This is the fixed foot of a loading arm, between its carriage and the reducer on which it turns. Heights are from its underside.

- Below: four flat pads, 90 x 310, centred 290 from the axis. Eight M20 on a 610 circle, first at 22.5°; two 20 mm dowels on the same circle at ±90°.
- Above: the reducer's fixed face, 300 across, at height 40, with twelve M16 threads on 230. Its case turns, and is 380 across from 48 up and 440 from 85 up.
- The turntable's rim ends at 112, on a radius of 274 to 286.
- A cable tube with an 88 bore stands in the middle on a flange 152 across and 6 thick, with four M5 on 136 and, under it, a 114 x 3 O-ring round a spigot 2.1 long.
- A gauge pin of 10 enters at the front, at 85.
- Loads: 12.3 kN m twisting, 14 kN m tilting.
- Dust. 20 a year.

Twist goes through the reducer's screws first: 12.3 kN m / (0.115 m × 12) = 8.9 kN each, held by friction under M16 screws of grade 10.9. They go in from below, so their heads are sunk 18 and 22 mm of iron is clamped.

A ring with a thick hub, a thinner floor and an upstanding wall suits a sand casting, and 20 a year pays for its pattern. Ductile iron takes the tilting load without the brittleness of grey iron.

The hub carries a 300 H7 seat, 5 deep, round the reducer. Between hub and rim the floor is 20 thick and relieved below, so the milled rim sits on the pads. The flange is 660 across and 32 thick, faced to 30 under its screws.

The wall rises to 106 and leaves 6 mm under the turntable's rim, which keeps most dust off the turning case. It also holds the gauge hole. The tube's flange is recessed 6.3, so it stays under the reducer's face.

CAD program (CadQuery, mm):

```python
"""Base."""

import cadquery as cq

STOCK = 3
LEAD_IN = 0.8
TOOLING_D = 9
BASE_D, BASE_FLANGE_T, BASE_SKIRT_D, BASE_H, BASE_BOLT_CIRCLE = 660, 30, 560, 106, 610
WAIST_OUTPUT_Z, CABLE_TUBE_D = 40, 100
OUTPUT_D, OUTPUT_CIRCLE, OUTPUT_SCREW, OUTPUT_COUNT = 300, 230, 16, 12
SCREWS = {5: (0.8, 5.5, 8.5, 4), 16: (2, 17.5, 24, 14), 20: (2.5, 22, 30, 17)}
DATUM_D = 10
CLEAR = STOCK + 3

BASE_DOWEL_D = 20
BASE_PAD_Z, BASE_HEAD_SINK = WAIST_OUTPUT_Z + 5, 18
O_RING_STEP_D = 121.5
O_RING_STEP = 2.3
TUBE_FLANGE_D, TUBE_FLANGE_T, TUBE_SCREW_CIRCLE = 152, 6, 136
TUBE_SEAT_Z = WAIST_OUTPUT_Z - TUBE_FLANGE_T - 0.3


def up(z):
    return cq.Workplane("XY", origin=(0, 0, z))


def down(z):
    return cq.Workplane(cq.Plane((0, 0, z), (1, 0, 0), (0, 0, -1)))


def base_skin():
    rim, skirt, pad, hole, top = BASE_D / 2, BASE_SKIRT_D / 2, OUTPUT_D / 2 + 14, CABLE_TUBE_D / 2, BASE_FLANGE_T + 2
    points = [
        (hole, -STOCK), (pad + 6, -STOCK), (pad + 12, 10), (skirt - 34, 10),
        (skirt - 28, -STOCK), (rim - 0.5, -STOCK), (rim, 12), (rim - 1, top),
        (skirt + 2, top), (skirt, BASE_H), (skirt - 18, BASE_H), (skirt - 21, BASE_FLANGE_T),
        (pad + 1, BASE_FLANGE_T), (pad, BASE_PAD_Z + STOCK), (hole, BASE_PAD_Z + STOCK), (hole - 1, 12),
    ]
    section = (
        cq.Sketch()
        .polygon(points + points[:1])
        .vertices()
        .filter(lambda v: round(v.Center().y, 6) in (10, top, BASE_H, BASE_FLANGE_T))
        .fillet(4)
        .reset()
    )
    return cq.Workplane("XZ").placeSketch(section).revolve(360, (0, 0, 0), (0, 1, 0))


def output_bore():
    """The faced pad, an H7 bore with a lead-in, the tube's seat and the O-ring's step."""
    seat, tube, o_ring = OUTPUT_D / 2, TUBE_FLANGE_D / 2, O_RING_STEP_D / 2
    return (
        cq.Workplane("XZ")
        .polyline([
            (0, BASE_PAD_Z + CLEAR), (seat + 18, BASE_PAD_Z + CLEAR), (seat + 18, BASE_PAD_Z),
            (seat + LEAD_IN, BASE_PAD_Z), (seat, BASE_PAD_Z - LEAD_IN), (seat, WAIST_OUTPUT_Z),
            (tube, WAIST_OUTPUT_Z), (tube, TUBE_SEAT_Z),
            (o_ring, TUBE_SEAT_Z), (o_ring, TUBE_SEAT_Z - O_RING_STEP), (0, TUBE_SEAT_Z - O_RING_STEP),
        ])
        .close()
        .revolve(360, (0, 0, 0), (0, 1, 0))
    )


def make_base():
    base = base_skin().cut(down(0).circle(BASE_D / 2 + 5).extrude(CLEAR)).cut(output_bore())

    # Holes by which a casting is clamped on the machine; they stay as drains.
    base = base.copyWorkplane(up(BASE_FLANGE_T)).polarArray(420 / 2, 45, 360, 4).hole(TOOLING_D)

    # Waist reducer's screws, with their heads sunk from below
    base = (
        base.copyWorkplane(down(0))
        .polarArray(OUTPUT_CIRCLE / 2, 180 / OUTPUT_COUNT, 360, OUTPUT_COUNT)
        .cboreHole(SCREWS[OUTPUT_SCREW][1], 28, BASE_HEAD_SINK)
    )

    # Cable tube's threads
    pitch = SCREWS[5][0]
    base = (
        base.copyWorkplane(up(TUBE_SEAT_Z))
        .polarArray(TUBE_SCREW_CIRCLE / 2, 45, 360, 4)
        .cboreHole(5 - pitch, 5, 13, 13 + 2 * pitch)
    )

    # Datum hole in the skirt
    base = (
        base.copyWorkplane(cq.Workplane("YZ", origin=(BASE_SKIRT_D / 2 + 0.8, 0, 85)))
        .pushPoints([(0, 0)])
        .cskHole(DATUM_D, DATUM_D + 2 * LEAD_IN, 90, 11)
    )

    # Base bolts with their spot faces, and dowels
    base = (
        base.copyWorkplane(up(BASE_FLANGE_T + CLEAR))
        .polarArray(BASE_BOLT_CIRCLE / 2, 22.5, 360, 8)
        .cboreHole(SCREWS[20][1], 36, CLEAR)
    )
    return (
        base.copyWorkplane(down(0))
        .polarArray(BASE_BOLT_CIRCLE / 2, 90, 360, 2)
        .cskHole(BASE_DOWEL_D, BASE_DOWEL_D + 2 * LEAD_IN, 90)
    )


result = make_base()
```
